Each jaw of a small gripper rides on one of these slides, 1,500 a year, which moves 4 mm outward in a greased T-slot of 22 x 7 mm with a neck 10 mm wide and 3.5 mm deep below it, whose upper edges are chamfered 0.5 mm. Taking the slot's mid-height and the gripper's axis as datums, the slot ends 29.5 mm out; a lever 4 mm thick comes down from a pivot 7 mm up and 13 mm out, and its 4 mm round end, up to 1.5 mm below mid-height and 11 mm out at closed jaws, pushes with up to 362 N; two more slides close toward the axis at 120 degrees to it, and a cover lies 6 mm down. The jaw's pocket, 21.97 x 6.97 mm with its floor 31.2 mm out when closed, takes the outer end with two M4 screws 15 mm apart, and brings 260 N sideways from 19 mm below.

Guided length decides how well the slide resists the side load. It starts 6.5 mm from the axis, where its corners clear the neighbouring slides by about 1 mm, and is 24.7 mm long, so 18 mm stay in the slot when open. The flank then carries about 13 MPa.

The flange is 21.94 × 6.94 mm and guides on all four faces. The neck, 9.4 mm wide, touches nothing and only closes the slot against chips.

A window 4.04 mm wide takes the lever's end. A 10 mm wide channel in the upper half clears its arm. The narrow contact in the window needs a hard face, so the slide is milled from 16MnCr5 with grinding stock, tapped, case hardened and ground.

A second pocket farther out holds grease and saves weight. The ground outer end fits the jaw's pocket with 0.03 mm of play, so the M4 screws only have to pull.

CAD program (build123d, mm):

```python
"""Slide. x points outward from the inner end; z = 0 is the middle of the flange"""

import math
from build123d import *

PITCH = {2: 0.4, 3: 0.5, 4: 0.7, 5: 0.8}
TAP_DRILL = {2: 1.6, 3: 2.5, 4: 3.3, 5: 4.2}
EDGE = 0.3  # chamfer on outer edges and lead-ins
MOUTH = 0.2  # chamfer on small holes
LEAD = 0.5  # chamfer where pieces meet out of sight
RUN = 0.06  # play in hard anodised guides, of which the coat takes 0.025
JAW_FACE_R = 29.5
STROKE = 4
JAW_GAP = 0.2
JAW_R = JAW_FACE_R + JAW_GAP
JAW_THREAD = 4
JAW_SCREW_PITCH = 15
KEY_DEPTH = 1.5
PIVOT_R = 13
KNUCKLE_D = 4
KNUCKLE_GAP = KNUCKLE_D + 0.04  # the window is ground; the quench adds only 0.004 to the lever's finish-milled round end
SLOT_W = 22
SLOT_H = 7
SLIDE_W, SLIDE_H = SLOT_W - RUN, SLOT_H - RUN  # all four faces of the flange guide, over its whole length
SLIDE_INNER_R, SLIDE_NOSE = 6.5, 0.8
SLIDE_L = JAW_R + KEY_DEPTH - SLIDE_INNER_R
NECK_W, NECK_DROP, NECK_NOSE, NECK_SETBACK = 9.4, 5.7, 1.4, 2.2  # the neck only shuts the slot
NECK_CORNER_R, NECK_ROOT_R = 1, 0.5
CHANNEL_W, CHANNEL_L, CHANNEL_R, FLOOR_R = 10, 18, 3.3, 0.5
WINDOW_W, WINDOW_DROP, WINDOW_R = 7.4, 4, 1.6
WINDOW_X = PIVOT_R - STROKE / 2 - SLIDE_INNER_R
WELL_X, WELL_L, WELL_R = 13, 8.6, 2.5  # holds grease and lightens the slide
SLIDE_THREAD_DEPTH = 6.7


def pilot_depth(thread, depth):
    """How deep the tap drill goes for a blind thread."""
    return depth + 2 * PITCH[thread]


def hole(*steps, mouth=0, point=True):
    """Cutter for a hole that runs down from z = 0: (diameter, depth) steps, a chamfered mouth and a drill's point."""
    outline, top = [(0, 0), (steps[0][0] / 2 + mouth, 0)], mouth
    for d, depth in steps:
        outline += [(d / 2, -top), (d / 2, -depth)]
        top = depth
    outline.append((0, -top - point * steps[-1][0] / 2 / math.tan(math.radians(70))))
    with BuildPart(mode=Mode.PRIVATE) as cutter:
        with BuildSketch(Plane.XZ):
            Polygon(*dict.fromkeys(outline), align=None)
        revolve(axis=Axis.Z)
    return cutter.part


def tapped(thread, depth):
    """Cutter for a blind thread."""
    return hole((thread, depth), (TAP_DRILL[thread], pilot_depth(thread, depth)), mouth=MOUTH)


def sink(cutter, places, out=(0, 0, 1)):
    """Takes a cutter out of the piece at each place on a face that looks along out."""
    with Locations(*[Plane(origin=place, z_dir=out) for place in places]):
        add(cutter, mode=Mode.SUBTRACT)


def end_edges(part, axis, which):
    """The outline of a piece's first (0) or last (-1) face along an axis."""
    return part.faces().sort_by(axis)[which].outer_wire().edges()


def slide_outline(stock=0):
    """With stock on the flanks and the outer end, if they are still to be ground."""
    with BuildSketch(mode=Mode.PRIVATE) as outline:
        Rectangle(SLIDE_L + stock, SLIDE_W + 2 * stock, align=(Align.MIN, Align.CENTER))
        chamfer(outline.vertices().group_by(Axis.X)[0], SLIDE_NOSE + stock)
        chamfer(outline.vertices().group_by(Axis.X)[-1], EDGE + 2 * stock)
    return outline.sketch


def rounded_outline(x, length, width, radius):
    with BuildSketch(mode=Mode.PRIVATE) as outline:
        with Locations((x, 0)):
            RectangleRounded(length, width, radius)
    return outline.sketch


def neck_outline():
    return rounded_outline((SLIDE_L - NECK_SETBACK + NECK_NOSE) / 2, SLIDE_L - NECK_SETBACK - NECK_NOSE, NECK_W, NECK_CORNER_R)


def channel_outline():
    """Clears the lever's arm, and runs out through the inner end."""
    return rounded_outline(0, 2 * CHANNEL_L, CHANNEL_W, CHANNEL_R)


def window_outline(stock=0):
    return rounded_outline(WINDOW_X, KNUCKLE_GAP - 2 * stock, WINDOW_W, WINDOW_R)


def well_outline():
    return rounded_outline(WELL_X, WELL_L, WINDOW_W, WELL_R)


with BuildPart() as slide:
    extrude(slide_outline(), SLIDE_H / 2, both=True)
    chamfer(end_edges(slide, Axis.Z, 0) + end_edges(slide, Axis.Z, -1), EDGE)
    extrude(neck_outline(), NECK_DROP, dir=(0, 0, -1))
    fillet(slide.edges(Select.NEW), NECK_ROOT_R)
    for outline, floor in ((channel_outline(), 0), (window_outline(), -WINDOW_DROP), (well_outline(), -WINDOW_DROP)):
        with BuildPart(mode=Mode.SUBTRACT) as pocket:
            extrude(Pos(0, 0, floor) * outline, SLIDE_H - floor, dir=(0, 0, 1))
            fillet(end_edges(pocket, Axis.Z, 0), FLOOR_R)
    # Lead-in for the lever's knuckle
    floor = slide.faces().filter_by(Plane.XY).filter_by_position(Axis.Z, -0.01, 0.01)[0]
    chamfer(floor.inner_wires().sort_by(Axis.X)[0].edges(), LEAD)
    sink(tapped(JAW_THREAD, SLIDE_THREAD_DEPTH), [(SLIDE_L, side * JAW_SCREW_PITCH / 2, 0) for side in (1, -1)], (1, 0, 0))

result = slide.part
```
